The release lever of a ladder's hinge swings 23.5° on this pin, pulled by hand, with up to 300 N on the pin. The lever has two 3 mm cheeks, their inside faces 22.7 mm apart, one with a 5.2 mm hole and the other with a 4.2 mm hole; between them stands the hinge's housing, 21.7 mm over its two 2 mm walls, with 5.2 mm holes. The pin must stay in for the ladder's life, outdoors, without pinching the lever against the housing, and 120,000 are used a year.

Riveting a plain pin would draw the cheeks together, and they have only 0.5 mm a side to lose. So the pin is 5 mm thick up to the inside face of the far cheek and 4 mm from there on. The step stands against that cheek while the tail is set, and the cheeks keep their 22.7 mm.

Strength is no issue: half of 300 N on the 4 mm tail is 150 / 12.6 = 12 MPa. The 5 mm body gives the housing's thin walls more to bear on.

The head is 8 mm across and 1.6 mm high, and the tail is riveted to 6.4 mm across. The pin is cold headed from C10C, which is soft enough to rivet, and zinc plated.

CAD program (FreeCAD, mm):

```python
"""Lever pin."""

import FreeCAD as App
import Part
from FreeCAD import Vector

RAIL_T = 25.5
RAIL_SIDE = 1.75
SHANK_PLAY = 0.3
HALF = (RAIL_T - SHANK_PLAY) / 2 - RAIL_SIDE
LEVER_T = 3
PIN_D = 5
PIN_TAIL = 4
CHEEK_IN = HALF + 0.5
CHEEK_OUT = CHEEK_IN + LEVER_T


def lever_pin_profile():
    """(r, z) from the head's top to the shoulder, which keeps the lever's cheeks apart."""
    return [(0, CHEEK_OUT + 1.6), (3, CHEEK_OUT + 1.6), (4, CHEEK_OUT + 0.8), (4, CHEEK_OUT), (PIN_D / 2, CHEEK_OUT), (PIN_D / 2, -CHEEK_IN), (PIN_TAIL / 2, -CHEEK_IN)]


tail = [(PIN_TAIL / 2, -CHEEK_OUT), (3.2, -CHEEK_OUT), (3.2, -CHEEK_OUT - 0.7), (2.4, -CHEEK_OUT - 1.4), (0, -CHEEK_OUT - 1.4)]
points = [Vector(r, 0, z) for r, z in lever_pin_profile() + tail]
profile = Part.Face(Part.makePolygon(points + [points[0]]))
pin = profile.revolve(Vector(0, 0, 0), Vector(0, 0, 1), 360)

result = pin
Part.show(result)
```
